Terminal block and rear closure of a 12 V, 10 A switch; 100,000 a year, humid air, V-0. Datum: rear face centre, z forward.

- Pins, 2.4 shanks with a 2.53 knurl in the floor, held endwise by a 3.5 collar behind and the riveted strap, leaf or tab in front, 60 N axially: (0,-7.8), (-10,7.8), (10,-7.8), (0,2.4), (-10,-2.4).
- Feed strap at z 3, with a 1.6 hole at (5.3,3) to fasten. Contact tails 2.2 across project 0.4 below it at (3.5,7.8), (-3.5,-7.8).
- Leaf roots, 6 wide, at z 7.12 on the second and third pins. Tails need room to z 1.5 at (10.6,7.8), (-10.6,-7.8).
- The actuator's two legs, 2.2 wide, press these tails and swing out to (14.4,7.8) and (-14.4,-7.8), above z 6 there.
- Tabs, 4 wide, at z 6.76 on the last two pins, pointing at the contacts. One rivet each: stop leaves and tabs turning.
- Housing mouth 30.2 x 25.4 at z 4. Lips 8 wide at y ±6 roll in from x ±15.1, radius 4, 45 degrees.
- Shield underside z 9.5, 2 thick, 3.2 holes at (-7,1.2), (9.5,1.2).
- A plunger's sprung nose, radius 1.2 under a cone 5.15 across at z 9, at y -3 swings 13.7 below an axis at z 20.5; centre it.

Contact heights must hold in humid air, so I mould this in V-0 polyester with 30% glass, which takes up little water. Everything is formed along the pull.

The floor is 3 mm thick, with 2.5 holes for the pins. Posts rise to the leaf and tab levels. Fences 0.8 higher lie along both edges of each leaf root and across each tab's square end, so one rivet is enough. The short tab's fence is cut back at the corner near the nose.

Wells 1.5 deep clear the leaf tails, and shallow pockets clear the contact tails. Gaps in the end walls let the actuator's legs swing. A peg is staked hot over the strap's far end.

The nose rests in a V with 30 degree ramps and no notch, so it always slides back to the middle. Two key posts, 3.1 across, enter the shield's holes; their uneven spacing lets the base in one way only. Four notches with round seats receive the housing's lips.

CAD program (CadQuery, mm):

```python
"""Base. Here z = 0 lies 18.5 in front of the rear face: add 18.5 to get heights from that face."""

from math import atan2, cos, degrees, radians, sin, tan
import cadquery as cq

DRAFT, CORE_DRAFT, FINE_DRAFT = 1, 1.5, 0.5  # the body's sides taper by DRAFT
PLAY = 0.1
STUDS = [(-7, 1.2), (9.5, 1.2)]  # the shield's holes, unevenly placed: the key posts enter them
RIM_Z = -14.5
MOUTH_L = 30.2
MOUTH_W = 25.4
SHOULDER_Z = -7
CRIMP_Y = 6
CRIMP_W = 8
CRIMP_R = 4
CRIMP_ANGLE = 45
BASE_L, BASE_R, BACK_Z = 31.4, 0.8, -18.5
BASE_W = 26.6
FLANGE_Z = RIM_Z - 0.2  # clear of the rim, so that the crimps clamp base and shield on the housing's shoulder
SPIGOT_L, SPIGOT_W = MOUTH_L - 2 * PLAY, MOUTH_W - 2 * PLAY
ROOM_L, ROOM_W, DECK_Z, WALL_TOP = 27, 22.8, -15.5, -9
POST_D, FENCE_T, FENCE_H, FENCE_PLAY, LEAF_FENCE_L = 4.6, 1.2, 0.8, 0.02, 6
KEY_D = 3.1  # posts that locate the shield, close its punch holes and let the base in one way only
WELL_X, WELL_L, WELL_W, WELL_H = 10.6, 4.4, 4, 1.5  # room for a leaf's tail
SEAT_L, SEAT_W, SEAT_ANGLE = 6.2, 2.4, 30
RELIEF_D, RELIEF_H, RELIEF_ANGLE = 5, 1.5, 30  # room for the plunger's cone wherever it floats across the seat
PIN_PITCH = 10
SHANK_D = 2.4
LANE_Y, RETURN_Y = 7.8, 2.4
FEED_PIN = (0, -LANE_Y)
MOTOR_PINS = [(-PIN_PITCH, LANE_Y), (PIN_PITCH, -LANE_Y)]
RETURN_PINS = [(0, RETURN_Y), (-PIN_PITCH, -RETURN_Y)]
CONTACT_X = 3.5
CONTACT_H = 0.6
CONTACT_GAP = 0.5
CLINCH_D = 2.2
CLINCH_H = 0.4
STRAP_T, STRAP_W, STRAP_X, REST_HEEL = 0.61, 4, 5.3, 1.8
STAKE_AT, STAKE_D, STAKE_HEAD_D, STAKE_HEAD_H = (STRAP_X, 3), 1.5, 2.5, 0.6  # holds the strap's far end down
LEAF_T = 0.25
LEAF_W = 6
CONTACTS = [(CONTACT_X, LANE_Y), (-CONTACT_X, -LANE_Y)]
BLADE_Z = DECK_Z + STRAP_T + 2 * CONTACT_H + CONTACT_GAP
REST_Z = BLADE_Z + LEAF_T + 2 * CONTACT_H
RIVET_Z = REST_Z + STRAP_T
ROOT_Z = RIVET_Z - LEAF_T
REST_PLACES = [
    cq.Location((x, y, REST_Z), (0, 0, 1), degrees(atan2(v - y, u - x)))
    for (x, y), (u, v) in zip(RETURN_PINS, CONTACTS)
]
LEG_W = 2.2
TUBE_Y = -3
NOSE_R = 1.2
NOSE_Z = -11.7


def block(length, width, radius, z_wide, z_narrow, draft=DRAFT, at=(0, 0)):
    """A drafted block with round corners, sized at its wide end."""
    height = z_narrow - z_wide
    inset = abs(height) * tan(radians(draft))
    wide = cq.Sketch().rect(length, width)
    narrow = cq.Sketch().rect(length - 2 * inset, width - 2 * inset)
    if radius:
        wide = wide.vertices().fillet(radius)
        narrow = narrow.vertices().fillet(radius - inset)
    return (
        cq.Workplane("XY", origin=(*at, z_wide))
        .placeSketch(wide, narrow.moved(cq.Location((0, 0, height))))
        .loft()
    )


def post(d, z_wide, z_narrow, draft=DRAFT, at=(0, 0)):
    """A drafted round post, sized at its wide end."""
    narrow_r = d / 2 - abs(z_narrow - z_wide) * tan(radians(draft))
    return (
        cq.Workplane("XZ")
        .polyline([(0, z_wide), (d / 2, z_wide), (narrow_r, z_narrow), (0, z_narrow)])
        .close()
        .revolve(360, (0, 0), (0, 1))
        .translate((*at, 0))
    )


def crimp_point(angle):
    """The place on a rolled lip's inner face at which it has turned so far."""
    return MOUTH_L / 2 - CRIMP_R * (1 - cos(radians(angle))), RIM_Z - CRIMP_R * sin(radians(angle))


staked = True  # as assembled; set False for the moulding, whose peg stands upright

seat_z = NOSE_Z - NOSE_R / cos(radians(SEAT_ANGLE))
seat_rise = SEAT_L * tan(radians(SEAT_ANGLE))
base = (
    block(BASE_L, BASE_W, BASE_R, FLANGE_Z, BACK_Z)
    .faces("<Z").edges().fillet(0.4)
    .union(block(SPIGOT_L, SPIGOT_W, 0.5, FLANGE_Z, WALL_TOP, CORE_DRAFT))
    .cut(block(ROOM_L, ROOM_W, BASE_R, WALL_TOP, DECK_Z))
    .faces(cq.selectors.NearestToPointSelector((0, 0, DECK_Z))).edges().fillet(0.5)
)

# Posts for the leaves, tied to the side walls, with a fence along each edge of the leaf's root;
# wells under their tails, and gaps in which the actuator's legs swing
for x, y in MOTOR_PINS:
    side = 1 if y > 0 else -1
    base = base.union(block(POST_D, LEAF_W + FENCE_T, 0, DECK_Z, ROOT_Z, at=(x, y)))
    for edge in (-1, 1):
        at = x - side * (LEAF_FENCE_L - POST_D + 0.2) / 2, y + edge * ((LEAF_W + FENCE_T) / 2 + FENCE_PLAY)
        base = base.union(block(LEAF_FENCE_L, FENCE_T, 0, DECK_Z, ROOT_Z + FENCE_H, FINE_DRAFT, at))
    base = base.cut(block(WELL_L, WELL_W, 0.8, DECK_Z, DECK_Z - WELL_H, 5, (side * WELL_X, y)))
    base = base.cut(block(6, LEG_W + 1, 0, WALL_TOP, BLADE_Z, 2 * DRAFT, (side * ROOM_L / 2, side * LANE_Y)))

# Posts for the rest tabs, each with a fence across the whole of the tab's square end
fence = block(
    FENCE_T, STRAP_W, 0, DECK_Z - REST_Z, FENCE_H, FINE_DRAFT, (-REST_HEEL - FENCE_PLAY - FENCE_T / 2, 0)
).val()
for at, place in zip(RETURN_PINS, REST_PLACES):
    base = base.union(post(POST_D, DECK_Z, REST_Z, at=at)).union(cq.Workplane(obj=fence.moved(place)))

# The corner of the short tab's fence is cut back, clear of the plunger
base = base.cut(post(RELIEF_D, REST_Z + FENCE_H, REST_Z + FENCE_H - RELIEF_H, RELIEF_ANGLE, (0, TUBE_Y)))

# Key posts, with a lead-in
key = (
    post(KEY_D + 2 * (WALL_TOP - DECK_Z) * tan(radians(FINE_DRAFT)), DECK_Z, SHOULDER_Z, FINE_DRAFT)
    .faces(">Z").edges().chamfer(0.4)
)
for x, y in STUDS:
    base = base.union(key.translate((x, y, 0)))

# V seat for the plunger
vee = (
    cq.Workplane("XZ", origin=(0, TUBE_Y, 0))
    .polyline([(0, seat_z), (SEAT_L, seat_z + seat_rise), (-SEAT_L, seat_z + seat_rise)])
    .close()
    .extrude(SEAT_W, both=True)
)
seat = block(SEAT_L, SEAT_W, 0, DECK_Z, seat_z + seat_rise / 2 - 0.1, at=(0, TUBE_Y)).cut(vee)
base = base.union(seat)

# Peg that is staked hot over the feed strap
tail = STAKE_HEAD_H * (STAKE_HEAD_D / STAKE_D) ** 2
base = base.union(post(STAKE_D, DECK_Z, DECK_Z + STRAP_T + (0 if staked else tail), FINE_DRAFT, STAKE_AT))
if staked:
    base = base.union(post(STAKE_HEAD_D, DECK_Z + STRAP_T, DECK_Z + STRAP_T + STAKE_HEAD_H, 10, STAKE_AT))

# Pin holes, and pockets for the clinched ends of the feed contacts
for at in [FEED_PIN, *MOTOR_PINS, *RETURN_PINS]:
    base = base.cut(post(SHANK_D + PLAY, BACK_Z, RIVET_Z, 0, at))
for at in CONTACTS:
    base = base.cut(post(CLINCH_D + 0.3, DECK_Z, DECK_Z - CLINCH_H - 0.2, 5, at))

# Notches with a round seat for the housing's lips
start, middle, end = (crimp_point(angle) for angle in (20, (20 + CRIMP_ANGLE + 5) / 2, CRIMP_ANGLE + 5))
notch = (
    cq.Workplane("XZ", origin=(0, CRIMP_Y, 0))
    .moveTo(*start)
    .threePointArc(middle, end)
    .lineTo(end[0] - 0.1, BACK_Z)
    .lineTo(BASE_L, BACK_Z)
    .lineTo(BASE_L, FLANGE_Z)
    .lineTo(SPIGOT_L / 2, FLANGE_Z)
    .close()
    .extrude(CRIMP_W, both=True)
    .intersect(block(8, CRIMP_W + 0.6, 0, BACK_Z, WALL_TOP, at=(BASE_L / 2, CRIMP_Y)))
)
base = base.cut(notch.mirror("YZ", union=True).mirror("XZ", union=True))

result = base
```
